Design the insulator that fixes a live heater rod to an earthed steel plate. Datum: the plate's outer face, on the rod's axis, z outward.

- Plate: 1.5 mm thick, hole 17.6 mm, M3 press nuts at ±17 mm to either side.
- Rod: 5 mm, M5 thread from z = 5, ending at z = 30. It is clamped between two M5 nuts, 8 mm across flats and 4.7 mm high. It must not turn while the outer nut is tightened, because a brittle wire is welded to its far end.
- A ceramic sleeve, 10 mm outside, surrounds the rod from inside the furnace up to z = 4.
- Room: 28 mm toward the neighbouring rod, 46 mm the other way, 14 mm below.

The voltage is 240 V. The plate may reach 150 °C if cooling fails. Quantity: 240 a year.

Up to 150 °C beside live metal calls for a ceramic. Steatite is dry-pressed and fired, so every recess runs along the rod's axis and can be formed by straight punches.

The body is 46 × 20 × 16 mm. A hexagonal pocket, 8.4 mm across flats, keeps the inner nut from turning. The pocket ends at 11 mm, and the two nuts clamp the remaining 5 mm of ceramic, through a 5.5 mm hole.

The pocket does not keep the rod itself from turning: the outer nut's thread drags the rod about as hard as the inner nut's thread holds it, so a plain round rod could screw through the inner nut and twist the wire. The rod's designer is therefore asked for two flats at its outer end, 4 mm across and 3 mm long, from z = 27 to z = 30. The outer nut ends at 16 + 4.7 = 20.7 mm, so a second spanner can hold the rod by its flats while that nut is tightened. The flats are cut into the thread, and block and nuts still pass over them.

Behind the plate's face a 17 mm spigot, 4 mm long, lines the plate's hole. The sleeve enters a 10.5 mm recess 8 mm deep. A spark from the sleeve's end must go back 8 mm, across 3.3 mm of spigot and forward 2.5 mm to the plate: nearly 14 mm in all.

The two M3 screws sit in wells 4 mm deep, which sinks their earthed heads below the face that carries the live nut.

The part in CadQuery (millimetres):

```python
"""Terminal block. Clamped between two nuts on the lead rod; the pocket keeps the inner one from turning, but not the rod, which must be held by its outer end.
Its spigot lines the hole in the earthed plate, and the sleeve stands 8 deep in it: the way from rod to plate is 14 through air."""

import math

import cadquery as cq

CLEAR = {3: 3.4, 4: 4.5, 5: 5.5, 6: 6.6}
SLEEVE_HOLE = 10.5
SLEEVE_PROUD = 4
BLOCK_W, BLOCK_H, BLOCK_T, BLOCK_SCREWS, BLOCK_POCKET, BLOCK_SEAT, BLOCK_WELL = 46, 20, 16, 34, 11, 12, 6.5
SPIGOT_D = 17
SPIGOT_L = 4

HEXAGONS = {3: (5.5, 2, 2.4), 4: (7, 2.8, 3.2), 5: (8, 3.5, 4.7), 6: (10, 4, 5.2), 8: (13, 5.3, 6.8), 10: (16, 6.4, 8.4), 16: (19, 0, 3), 32: (41, 0, 7)}  # flats, head, nut

pocket = (
    cq.Workplane("XY")
    .polygon(6, (HEXAGONS[5][0] + 0.4) / math.cos(math.pi / 6))
    .extrude(BLOCK_POCKET)
)

terminal = (
    cq.Workplane("XY")
    .box(BLOCK_W, BLOCK_H, BLOCK_T, centered=(True, True, False))
    .edges("|Z")
    .fillet(4)
    .faces("<Z")
    .workplane()
    .circle(SPIGOT_D / 2)
    .extrude(SPIGOT_L)
    .faces("<Z")
    .workplane()
    .hole(SLEEVE_HOLE, SPIGOT_L + SLEEVE_PROUD)
    .faces(">Z")
    .workplane()
    .hole(CLEAR[5])
    .faces(">Z")
    .workplane()
    .rarray(BLOCK_SCREWS, 1, 2, 1)
    .cboreHole(CLEAR[3], BLOCK_WELL, BLOCK_T - BLOCK_SEAT)
    .cut(pocket)
)

result = terminal
```
